A small robot's upper arm is two parallel plates, 81 mm between pivots. The servo drives only the right one. This piece ties them into one arm. Datum: the shoulder axis and the arm's middle plane, x along the arm, right positive.

- Plates: 3 mm thick, inner faces at y = 6.75 and -6.75. Slots 6.25 x 3.25 mm lie at x = 14 and 65 in the left plate, and at 25 and 65 in the right.
- Screw holes for M3: x = 46.5 in the left plate, 36 in the right.
- The servo's horn and its screws stand 3 mm in from the right plate, out to x = 16.5.
- A fixed boss of 6.5 mm radius surrounds the shoulder axis.
- The gripper's lead has to weave through. Its plug is 7.8 x 2.5 mm.
- Twist between the plates: up to 0.15 N m, the servo's stall.
- Taken apart with hand tools. 2,000 a year.

Two plates driven from one side will skew unless something ties them along most of their length. A 3 mm acrylic web fits the slots and runs from x = 9, clear of the fixed boss, to x = 70.

Two tabs on each edge take the shear. One M3 screw from each side only pulls the plates home, into a nut dropped in a T-slot, so nothing is glued. Each T-slot cuts 7.6 mm into a web 13.5 mm wide. Opposite each other they would cut it in two, so the screws are staggered by 10.5 mm.

The right half is cut away up to x = 20, which clears the horn and its screws. That is also why the first right tab sits further out than the left one.

Two slots, 4 x 8 mm, let the lead's plug through and hold the lead close to the arm. Tab corners have a 0.8 mm radius to lead them in.

The part in build123d (millimetres):

```python
"""Arm web. x runs from the shoulder along the arm, y across it. The underside lies on z = 0, the shoulder axis at z = 1.5."""

from math import cos, radians, sin
from build123d import *

SHEET = 3
GAP = 0.3  # between plates that move on each other
TAB_LEAD = 0.8
NUT_POCKET, NUT_BACK, SHANK_SLOT = (2.6, 5.7), 2.6, (7.6, 3.2)
LEAD_SLOT = (4, 8)  # passes a servo plug
EAR_T = 2.5
HORN_Z = 15.1
SIDE_Y = 21.3
WEB_SPAN, WEB_NOTCH, WEB_TAB = (9, 70), 20, 6
WEB_TABS_LEFT, WEB_TABS_RIGHT, WEB_SCREWS, WEB_LEADS = (14, 65), (25, 65), (46.5, 36), (25, 57)
SERVO_Y = SIDE_Y + SHEET + EAR_T
UPPER_R_Y = SERVO_Y - HORN_Z
CRANK_Y = -UPPER_R_Y - SHEET
DRIVE_ROD_Y = CRANK_Y + SHEET + GAP
FORE_L_Y = DRIVE_ROD_Y + SHEET + GAP
UPPER_L_Y = FORE_L_Y + SHEET + GAP
WEB_W = UPPER_R_Y - UPPER_L_Y - SHEET


def polar(radius, angle, start=(0, 0)):
    return (start[0] + radius * cos(radians(angle)), start[1] + radius * sin(radians(angle)))


def windows(size, *points):
    with Locations(*points):
        Rectangle(*size, mode=Mode.SUBTRACT)


def t_slot(edge, inward):
    """Way for an M3 screw from the plate's edge, crossed by a pocket for an ISO 4032 nut."""
    windows(SHANK_SLOT, Location(polar(SHANK_SLOT[0] / 2, inward, edge), inward))
    windows(NUT_POCKET, Location(polar(NUT_BACK + NUT_POCKET[0] / 2, inward, edge), inward))


(low, high), half = WEB_SPAN, WEB_W / 2
with BuildPart() as web:
    with BuildSketch():
        Polygon((low, -half), (high, -half), (high, half), (WEB_NOTCH, half), (WEB_NOTCH, 0), (low, 0), align=None)  # notched for the horn
        with Locations(*[(x, -half) for x in WEB_TABS_LEFT], *[(x, half) for x in WEB_TABS_RIGHT]):
            RectangleRounded(WEB_TAB, 2 * SHEET, TAB_LEAD)
        t_slot((WEB_SCREWS[0], -half), 90)
        t_slot((WEB_SCREWS[1], half), -90)
        windows(LEAD_SLOT, *[(x, 0) for x in WEB_LEADS])
    extrude(amount=SHEET)

result = web.part
```
